Top plate of a spray drone's body, 40 mm above the lower plate; 400 a year, outdoors, washed. Datum: filler axis, x right, y forward, mirrored about x = 0. Millimetres.

- Arm roots, 48 wide: edge centres (115.2, 102.8) pointing 38° forward of x, and (133, -207.7) pointing 43° back. M3 at 8 and 28 inward, ±17 across; one at 18, central. Each root loads the plate with 1.4 kN in its plane.
- Leg posts: M3 at ±11, ±13 about (97, 165) and (77, -252).
- Spacers, M3: (110, 40), (115.5, -32), (115.5, -90), (32, -276.7), (62, -276.7).
- Shelf, M3: (58, 216), (66, 108), (0, 78.5), (0, 220.5). Below it a board, 96 wide, y 129 to 206, lifts out; its plugs pull off rearward.
- Walls, 2 thick, tabs 19 wide: (0 and 66, -283.5); (120.5, -130/-70/-10); (102.5, -258) at 85.5°; (26, 244).
- Tank lies on top; sump 160 wide, y -165 to 58, passes through. M5 at (22, -256), ±2 along y.
- Grommets, 12: (92, 198); (26, 230), right only.

The arm roots load this plate mostly in its own plane, so thin, strong sheet suits it: 7075-T6, 2.5 mm, laser-cut and anodised. Across a 50 mm ear with two countersunk holes, 1.4 kN gives about 14 MPa.

The tank lies flat on top, so the screws under it are countersunk, and all 46 into posts, spacers and arm roots are made alike. The sump's opening is 164 mm wide, 2 mm clear on each side, and leaves rails 34 to 42 mm wide beside it. A 102 x 123 mm hatch leaves room to pull the plugs back and lift the board out. The shelf's two middle screws have no spacer below them, so their holes are threaded in the plate.

Thirteen slots take the wall tabs with 0.3 mm of play. Their lower edges are bevelled by 0.5 mm, because the plate comes down over all the tabs at once. The tank's two M5 holes are slots along y, for its varying length.

The model, in FreeCAD:

```python
"""Upper plate."""

import FreeCAD as App
import Part
from FreeCAD import Vector

CLEAR = {3: 3.4, 4: 4.5, 5: 5.5, 6: 6.6}
SINK_D = 6.72  # ISO 10642 M3
PLATE_T = 2.5
TAIL_Y, TAIL_HALF, RAIL_X, OPENING_HALF, OPENING_FRONT = -287, 104, 124, 82, 61
WALL_T = 2
TAB_W = 19
TAB_PLAY = 0.3
SLOT_LEAD_IN = 0.5
WALLS = {  # length, tab places, middle of the right-hand copy, heading
    "tail": (206, (-66, 0, 66), (0, TAIL_Y + 3.5), 0),
    "side": (172, (-60, 0, 60), (RAIL_X - 3.5, -70), 90),
    "corner": (46, (0,), (102.5, -258), 85.5),
    "front": (96, (-26, 26), (0, 244), 0),
}
SPACER_D = 6
PANEL_FACE = WALLS["tail"][2][1] - WALL_T / 2
SOCKET_X = 47
XT90_FLANGE = (36, 14, 2.5)
XT90_EARS = 15
SOCKET_STOPS = [(SOCKET_X + side * XT90_EARS, PANEL_FACE + WALL_T + XT90_FLANGE[2] + TAB_PLAY + SPACER_D / 2) for side in (-1, 1)]
FREE_SPACERS, SHELF_SPACERS = [(110, 40), (115.5, -32), (115.5, -90), *SOCKET_STOPS], [(58, 216), (66, 108)]
HATCH = (102, 123)
HATCH_Y = 149.5
HATCH_R = 5
SHELF_END_SCREW = 71
LEAD_HOLE, NOSE_HOLE, LEAD_HOLE_D = (92, 198), (26, 230), 12
FRONT_FOLD = (205, 173)
FRONT_SWEEP = 38
FRONT_EAR = 114
REAR_FOLD = (261, -327)
REAR_SWEEP = -43
REAR_EAR = 175
ROOT_W = 48
ROOT_SCREWS = [(8, -17), (8, 17), (28, -17), (28, 17)]  # in from the ear's edge, across
ROOT_MIDDLE = (18, 0)
FRONT_KNEE = (145, 165)
FRONT_SOCKET_X = 97
REAR_KNEE = (125, -252)
REAR_SOCKET_X = 77
POST_XS = (-11, 11)
POST_YS = (-13, 13)
SOCKET_SCREWS = [(x, y) for x in POST_XS for y in POST_YS]
SUMP_Z = 121
SUMP_SIDE = [(-61, SUMP_Z), (40, SUMP_Z), (58, 300), (58, 375), (-165, 375), (-165, 320), (-71, 311)]
INSERT_M = 5
TAIL_INSERT = (22, -256)  # the tank's M5 screws
TANK_SLOT = 2  # the tank's screws stand in level slots, since its shrinkage varies
SIDES = (-1, 1)


def placed(x, y, angle=0):
    return App.Placement(Vector(x, y, 0), App.Rotation(Vector(0, 0, 1), angle))


def paired(points):
    """Each point on the left, then on the right."""
    return [(side * x, y) for x, y in points for side in SIDES]


def closed(half):
    """A right half outline with its mirror image."""
    return [*half, *[(-x, y) for x, y in reversed(half)]]


class Arm:
    """The frames of one arm: side -1 is the left."""

    def __init__(self, side, front):
        (x, y), sweep, self.ear = (FRONT_FOLD, FRONT_SWEEP, FRONT_EAR) if front else (REAR_FOLD, REAR_SWEEP, REAR_EAR)
        self.stub = placed(side * x, y, sweep if side > 0 else 180 - sweep)

    def on_root(self, inward, across):
        point = self.stub.multVec(Vector(-self.ear - inward, across, 0))
        return point.x, point.y


ARMS = [Arm(-1, True), Arm(1, True), Arm(1, False), Arm(-1, False)]
LEG_SOCKETS = paired([(FRONT_SOCKET_X, FRONT_KNEE[1]), (REAR_SOCKET_X, REAR_KNEE[1])])
LEG_HOLES = [(x + u, y + v) for x, y in LEG_SOCKETS for u, v in SOCKET_SCREWS]
ROOT_HOLES = [arm.on_root(*at) for arm in ARMS for at in ROOT_SCREWS]
ROOT_MIDDLES = [arm.on_root(*ROOT_MIDDLE) for arm in ARMS]
DECK_HOLES = LEG_HOLES + paired(FREE_SPACERS) + ROOT_MIDDLES
LEAD_HOLES = [*paired([LEAD_HOLE]), NOSE_HOLE]
TAIL_INSERTS = paired([TAIL_INSERT])
SHELF_END_HOLES = [(0, HATCH_Y + end * SHELF_END_SCREW) for end in SIDES]


def wall_places(name):
    _, _, (x, y), angle = WALLS[name]
    return [placed(side * x, y, angle if side > 0 else 180 - angle) for side in (SIDES if x else (1,))]


TAB_SLOTS = [place * placed(tab, 0) for name, wall in WALLS.items() for place in wall_places(name) for tab in wall[1]]
SUNK_HOLES = DECK_HOLES + ROOT_HOLES


def rounded(shape, radius):
    """The shape with its upright edges filleted."""
    return shape.makeFillet(radius, [e for e in shape.Edges if e.BoundBox.ZLength > PLATE_T / 2])


def window(length, width, radius, place):
    """A rounded rectangular cutter, centred on its place."""
    box = Part.makeBox(length, width, PLATE_T, Vector(-length / 2, -width / 2, 0))
    return rounded(box, radius).transformed(place.toMatrix())


def drills(points, diameter):
    return [Part.makeCylinder(diameter / 2, PLATE_T, Vector(x, y, 0)) for x, y in points]


def tank_slot():
    r, s = CLEAR[INSERT_M] / 2, TANK_SLOT
    wire = Part.Wire([
        Part.LineSegment(Vector(r, -s, 0), Vector(r, s, 0)).toShape(),
        Part.Arc(Vector(r, s, 0), Vector(0, s + r, 0), Vector(-r, s, 0)).toShape(),
        Part.LineSegment(Vector(-r, s, 0), Vector(-r, -s, 0)).toShape(),
        Part.Arc(Vector(-r, -s, 0), Vector(0, -s - r, 0), Vector(r, -s, 0)).toShape(),
    ])
    return Part.Face(wire).extrude(Vector(0, 0, PLATE_T))


def lead_in():
    """A 45 degree cutter with round ends, for the mouth of a tab slot."""
    height = 2 * SLOT_LEAD_IN
    half = (TAB_W - WALL_T) / 2
    wide = (WALL_T + TAB_PLAY) / 2 + SLOT_LEAD_IN
    narrow = wide - height
    section = Part.makePolygon([
        Vector(-half, -wide, 0),
        Vector(-half, wide, 0),
        Vector(-half, narrow, height),
        Vector(-half, -narrow, height),
        Vector(-half, -wide, 0),
    ])
    middle = Part.Face(section).extrude(Vector(2 * half, 0, 0))
    half_cone = Part.makeCone(wide, narrow, height, Vector(0, 0, 0), Vector(0, 0, 1), 180)
    ends = [half_cone.transformed(placed(side * half, 0, -90 * side).toMatrix()) for side in SIDES]
    return middle.multiFuse(ends).removeSplitter()


def plate_blank():
    front, rear = ARMS[1], ARMS[2]
    ear = ROOT_W / 2 + 1
    tail = [(TAIL_HALF, TAIL_Y), (108, -235), rear.on_root(0, -ear), rear.on_root(0, ear), (RAIL_X, -151)]
    flank = [(RAIL_X, 18), (116, 28), (116, 58)]
    nose = [(116, 140), (116, 182), (98, 208), (48, 251)]
    outline = [Vector(x, y, 0) for x, y in closed([*tail, *flank, front.on_root(0, -ear), front.on_root(0, ear), *nose])]
    blank = Part.Face(Part.makePolygon(outline + outline[:1])).extrude(Vector(0, 0, PLATE_T))
    return rounded(blank, 3)


opening_rear = SUMP_SIDE[-2][0] - 3
openings = [
    window(2 * OPENING_HALF, OPENING_FRONT - opening_rear, 6, placed(0, (OPENING_FRONT + opening_rear) / 2)),
    window(*HATCH, HATCH_R, placed(0, HATCH_Y)),
    window(96, 64, 10, placed(0, -210)),
]
openings += [window(TAB_W + TAB_PLAY, WALL_T + TAB_PLAY, 0.3, place) for place in TAB_SLOTS]
openings += [tank_slot().translated(Vector(x, y, 0)) for x, y in TAIL_INSERTS]

holes = drills(LEAD_HOLES, LEAD_HOLE_D)
holes += drills(paired(SHELF_SPACERS), CLEAR[3])
holes += drills(SHELF_END_HOLES, 3)
holes += drills(SUNK_HOLES, CLEAR[3])

sinks = [Part.makeCone(SINK_D / 2, 0, SINK_D / 2, Vector(x, y, PLATE_T), Vector(0, 0, -1)) for x, y in SUNK_HOLES]
lead_ins = [lead_in().transformed(place.toMatrix()) for place in TAB_SLOTS]

plate = plate_blank().cut(openings).cut(holes).cut(sinks).cut(lead_ins)

result = plate.removeSplitter()
Part.show(result)
```
